- Fixes a small ABS foot to the outside of a soft glove from the inside, with no sewing. It lies against the back of the wearer's finger.
- Datum: the cloth's outer face, midway between two punched holes.
- Cloth: 2 mm foam laminate. The holes are 3.2 mm wide and 13.4 mm apart, across the finger. In some places two cloth edges meet on the line through the holes and must be held together.
- Foot: 18.5 mm across the finger and 6.5 mm along it. It has blind holes of 2.6 mm, 5.5 mm deep, over those in the cloth.
- A pull of up to 10 N lifts the foot off the finger.
- The finger bends between feet that stand 18.5 or 23 mm apart.
- 840,000 a year, exposed to sweat.

Cement bonds ABS to ABS well, so the plate takes the foot's material and carries two pegs that go through the cloth. Each peg is 2.5 mm thick and enters the foot by 2.6 mm. That gives 20 mm² of wall, and half of the 10 N pull puts only 0.25 MPa on it.

The clamping must not depend on how hard an assembler presses. Each peg therefore stands on a 3.2 mm shoulder, 1.6 mm high, that stops against the foot. The 2 mm cloth ends up 20% thinner, which also grips two butted edges.

The plate is 18 mm wide and 1.2 mm thick, and no longer than the foot's 6.5 mm, so the finger stays free to bend on either side. Its corners have 3 mm radii, and the edge towards the skin is rounded by 0.8 mm. It moulds in a plain two-part tool, with the pegs in the core.

The part in build123d (millimetres):

```python
"""Clip plate."""

from build123d import *

DRAFT = 1
CLIP_W = 6.5
PEG_D = 2.5
PEG_L = 2.6
PEG_SPAN = 13.4
SHOULDER_D, SHOULDER_H = 3.2, 1.6  # a peg's shoulder fills its hole in the cloth, and leaves the cloth squeezed by 20%
PLATE_W, PLATE_T, PLATE_R, PLATE_EDGE_R = 18, 1.2, 3, 0.8  # rounded towards the skin
LEAD_IN = 0.3
PEG_ROW = [Pos(x, 0) for x in (-PEG_SPAN / 2, PEG_SPAN / 2)]


def plate_plan(length):
    with BuildSketch() as plan:
        RectangleRounded(PLATE_W, length, PLATE_R)
    return plan.sketch


plan = plate_plan(CLIP_W)
pegs = PEG_ROW

top = Plane.XY.offset(-SHOULDER_H)
with BuildPart() as plate:
    with BuildSketch(top):
        add(plan)
    extrude(amount=-PLATE_T, taper=DRAFT)
    fillet(plate.faces().sort_by(Axis.Z)[0].edges(), PLATE_EDGE_R)
    with BuildSketch(top):
        with Locations(*pegs):
            Circle(SHOULDER_D / 2)
    extrude(amount=SHOULDER_H, taper=DRAFT)
    fillet([edge for wire in plate.faces().filter_by(Plane.XY).sort_by(Axis.Z)[1].inner_wires() for edge in wire.edges()], LEAD_IN)
    with BuildSketch():
        with Locations(*pegs):
            Circle(PEG_D / 2)
    extrude(amount=PEG_L)
    chamfer(plate.edges().group_by(Axis.Z)[-1], LEAD_IN)

result = plate.part
```
